- Keeps the wires of a motor winding from coming out through the mouth of their slot into the air gap.
- The mouth is 2 mm wide. Behind the tooth tips, 23 mm from the motor's axis, the slot is 4.05 mm wide and widens outward.
- The slot lining begins at 23.6 mm.
- The steel core is 100 mm long. The wires are 0.79 mm thick and carry up to 560 V against the core.
- Slid in lengthwise after winding, against the pressure of the wires; varnish then fixes it.
- The motor switches off at 130 °C.
- 18,000 pieces are needed a year.

Only 0.6 mm lies between the tooth tips and the lining, so the wedge is a flat strip 0.5 mm thick. At 4 mm wide it slides in the 4.05 mm slot and overlaps each tooth tip by 1 mm, so the wires can't push it through the mouth.

It must insulate, and metal would short the sheets of the core. Polyester film does the job, stays stiff enough to be pushed in, and suits the 130 °C limit.

The strip is 105 mm long, 2.5 mm past the core at each end, to cover the wires where they leave the slot. Its corners have a 1 mm radius, which helps it to start and keeps it from catching the wires. The width leaves only 0.05 mm of play in the slot, and a steel-rule die holds 0.1 mm at best, so many of its strips would jam. The film is therefore slit to 4 mm wide, +0/-0.1 mm, and a small punch and die cuts it to length and rounds the corners.

The part in FreeCAD (millimetres):

```python
"""Slot wedge."""

import FreeCAD as App
import Part
from FreeCAD import Vector

SHEET, SHEETS = 0.5, 200  # M400-50A electrical steel, with an insulating bonding varnish on both faces
STACK_L = SHEET * SHEETS
WEDGE_T = 0.5
WEDGE_W = 4
WEDGE_R = 1
CUFF = 2.5

length = STACK_L + 2 * CUFF
wedge = Part.makeBox(length, WEDGE_W, WEDGE_T, Vector(-length / 2, -WEDGE_W / 2, 0))
corners = [
    e for e in wedge.Edges
    if e.BoundBox.ZLength > WEDGE_T / 2
]
wedge = wedge.makeFillet(WEDGE_R, corners)

result = wedge
Part.show(result)
```
